In a self-emptying dock, air leaves the dust bag through slots in the chamber's floor and goes straight into a suction motor. If a bag tears, something has to keep dust out of the motor.

Datum: the middle of the slots, on the chamber's floor; z up.

- The slots lie within a radius of 22 mm.
- A ring round them has an inner radius of 30.2 mm and is 5 mm high.
- The bag rests on ribs at z = 12. They stop 31 mm from the datum, so none crosses the space inside the ring.

The owner should be able to lift the piece out, rinse it and put it back without tools. Air must not pass round its edge. One in each dock, 60,000 docks a year.

Open foam lets the air through, can be rinsed, and is cut from sheet with a simple steel-rule die. It must be dry before it goes back, because the motor under the slots runs on 230 V and would draw the water in; the owner's manual has to say so. A moulded frame would add a tool and a second piece for no gain, since the ring already gives support.

The disc has a radius of 30.6 mm, 0.4 mm more than the ring. It holds itself by that squeeze and leaves no gap at the edge. It also covers 8 mm of solid floor outside the slots, so air that creeps along the wall still has foam to cross.

It is 5 mm thick, level with the ring and 7 mm below the tops of the ribs. That gap is not sure over the disc: the bag spans 62 mm there, and about 2 mm of slack lets its middle sag on to the foam. Air then still comes through the bag itself, and in at the edge where the ends of the ribs hold the bag up. Most of it crosses the foam over and close to the slots; the rim, on solid floor, serves mainly as the seal. Both faces are alike, so it can't go in the wrong way up.

CAD program (CadQuery, mm):

```python
"""Motor filter."""

import cadquery as cq

radius = 30.6
thickness = 5

result = cq.Workplane("XY").circle(radius).extrude(thickness)
```
